- The broad base of a levelling foot under a floor-standing battery cabinet. It spreads the load of a threaded stem onto a rubber pad.
- Datum: the stem's shoulder, 14 mm across, which rests on this part.
- Below the shoulder the stem has a knurled spigot, 10.1 mm across and 11 mm long, to be pressed in for good. It must not touch the pad.
- A 16 mm hexagon starts 4 mm above the shoulder. A spanner reaches it from the side, close to the floor.
- The pad is 44 mm across and 3 mm thick, and is glued underneath.
- Load: with a second battery on top, 2 x 1,610 N on four feet, or about 800 N each.
- In view, in a dry room at 0 to 40 °C.
- Four per cabinet, 40,000 a year.

The shape is round throughout, so I turn it from bar in one chucking. Free-cutting steel suits that, and chrome plating keeps the visible metal from rusting.

The diameter is 46 mm, which backs the 44 mm pad out to its edge with 1 mm to spare. Only the 10 mm bore leaves the pad's middle unbacked. At 800 N the pad sees 800 / (π x (22² - 5²)) = 0.55 MPa.

The spigot sets the height. At 12 mm in the middle, its 11 mm sit fully in the bore and end 1 mm above the pad. The bore is 10 mm, so the spigot is 0.1 mm tight, and a 0.5 mm chamfer leads it in.

The stem's 14 mm shoulder rests on a flat 16 mm across. Outside the chamfer's 11 mm edge it bears on 59 mm², so 800 / 59 = 14 MPa, which is little for steel.

From that flat the top slopes down to 8.5 mm at the rim. A spanner coming in from the side therefore has 7.5 mm under the hexagon at the edge, instead of 4 mm. The rim's upper edge is rounded to 2 mm.

The part in OpenSCAD (millimetres):

```openscad
// Foot disc. Its underside lies on z = 0; the stem's shoulder rests on its top, at z = 12.

$fn = 96;

FOOT_D = 46;
FOOT_RIM = 8.5;
FOOT_DISC = 12;
FOOT_CROWN = 16;
FOOT_EDGE = 2;
FOOT_SPIGOT = 10;
LEAD_IN = 0.5;

r = FOOT_D / 2;
bore = FOOT_SPIGOT / 2;

// The rim's rounding runs from the upright side to the sloping top.
slope = atan((FOOT_DISC - FOOT_RIM) / (r - FOOT_CROWN / 2));
edge_x = r - FOOT_EDGE;
edge_z = FOOT_RIM + FOOT_EDGE * (tan(slope) - 1 / cos(slope));
edge_steps = 24;

module section() {
    polygon(concat(
        [[bore, 0], [r, 0]],
        [for (i = [0 : edge_steps])
            let (a = (90 - slope) * i / edge_steps)
            [edge_x + FOOT_EDGE * cos(a), edge_z + FOOT_EDGE * sin(a)]],
        [
            [FOOT_CROWN / 2, FOOT_DISC],
            [bore + LEAD_IN, FOOT_DISC],
            [bore, FOOT_DISC - LEAD_IN]
        ]
    ));
}

rotate_extrude() section();
```
